The left steering servo of a small kart lies on its side on a sheet floor, with its shaft forward. It needs a mount; one a year.

Datum: the floor directly below the front face of the servo at its shaft; x right, y along the shaft, z up.

- Servo body: x = −44.5 to 14.5, 29 mm high, y = 0 to −50. Shaft at z = 20.5.
- Its ears' rear faces lie at y = −9, with screw holes at x = −49 and 19, z = 12.5 and 28.5.
- The floor has M4 holes at (8, −36) and (−38, −36). Screws come from below, after the servo is fitted.
- A 25 mm beam, its middle 8.5 mm below the floor's top, crosses at 13°, through (0, 7.2) and nearing the mount toward −x.
- Load: up to 265 N sideways at z = 35, y = 19, either way, at full lock.

The floor screws lie under the servo, where no screwdriver reaches from above. So the mount holds its own threads: two M4 inserts in a 6 mm bed, which also brings the shaft to its height of 20.5 mm.

The servo is held by its ears. Behind each stands a cheek, 14 mm deep and as high as the servo, with two pilot holes for tapping screws. The gap between the cheeks is 59.6 mm for a 59 mm body, so the cheeks also take the sideways push.

That push, 265 N at 35 mm, tips the mount with 9.3 N·m. With the screws 46 mm apart, an insert sees a pull of about 200 N. The push also acts 55 mm ahead of the screws, and turns the mount on the floor with 14.6 N·m. That is 317 N fore and aft at each insert, and about 340 N with its half of the push. On the side of an insert 5 mm wide and 5 mm long this presses with 14 N/mm², about a third of what PA12 bears.

At the left end the beam rises up to 3.4 mm out of the floor under the cheek. A round groove, 0.3 mm clear of the tube, lets the mount still sit flat. Printed in PA12, the slanting groove costs nothing extra, and one piece needs no tool.

The model, in CadQuery:

```python
"""Left servo mount."""

import cadquery as cq

LEFT, RIGHT = (-1, 1)
PILOT = {2.9: 2.3, 4.2: 3.3}  # pilot holes for tapping screws
INSERT_HOLE = {3: 4, 4: 5}  # holes for heat-set inserts
FRAME_Z = 88
TUBE_D = 19
BEAM_D = 25
BEAM_Y = 698
BEAM_Z = 70
BEAM_KINK_X = 165
PAN_Z = FRAME_Z - TUBE_D / 2
SERVO = (59, 29, 50)
SERVO_SHAFT_X = 14.5
SERVO_EAR_Z = -9
SERVO_EAR_L = 8
SERVO_HOLES = (68, 16)
SERVO_AT = {LEFT: (-73, 691, -13), RIGHT: (61, 734, 0)}  # the shaft's foot and the yaw
MOUNT_T = 6
MOUNT_CHEEK = 14
MOUNT_SCREWS = {LEFT: ((-8, -36), (38, -36)), RIGHT: ((-8, -14), (38, -14))}
SERVO_Z = PAN_Z + MOUNT_T + SERVO[1] / 2
SERVO_MID = SERVO[0] / 2 - SERVO_SHAFT_X

side = LEFT
x, y, yaw = SERVO_AT[side]
mid_x = side * SERVO_MID

width = SERVO[0] + 2 * SERVO_EAR_L + 2
base = cq.Workplane("XY", origin=(mid_x, -SERVO[2], 0)).box(
    SERVO[0] + 2, SERVO[2] + SERVO_EAR_Z, MOUNT_T, centered=(True, False, False)
)
cheeks = cq.Workplane("XY", origin=(mid_x, SERVO_EAR_Z - MOUNT_CHEEK, 0)).box(
    width, MOUNT_CHEEK, MOUNT_T + SERVO[1], centered=(True, False, False)
)
servo_space = cq.Workplane("XY", origin=(mid_x, SERVO_EAR_Z, MOUNT_T)).box(
    SERVO[0] + 0.6, 2 * SERVO[2], SERVO[1], centered=(True, True, False)
)
beam = (
    cq.Workplane("YZ")
    .circle(BEAM_D / 2 + 0.3)
    .extrude(BEAM_KINK_X, both=True)
    .translate((-x, BEAM_Y - y, BEAM_Z - PAN_Z))
    .rotate((0, 0, 0), (0, 0, 1), -yaw)
)

part = base.union(cheeks).cut(servo_space).cut(beam)
part = (
    part.copyWorkplane(cq.Workplane("ZX", origin=(mid_x, SERVO_EAR_Z, SERVO_Z - PAN_Z)))
    .rarray(SERVO_HOLES[1], SERVO_HOLES[0], 2, 2)
    .hole(PILOT[2.9], 12)
)
part = (
    part.copyWorkplane(cq.Workplane("XY", origin=(0, 0, MOUNT_T)))
    .pushPoints([(side * sx, sy) for sx, sy in MOUNT_SCREWS[side]])
    .hole(INSERT_HOLE[4])
)

result = part
```
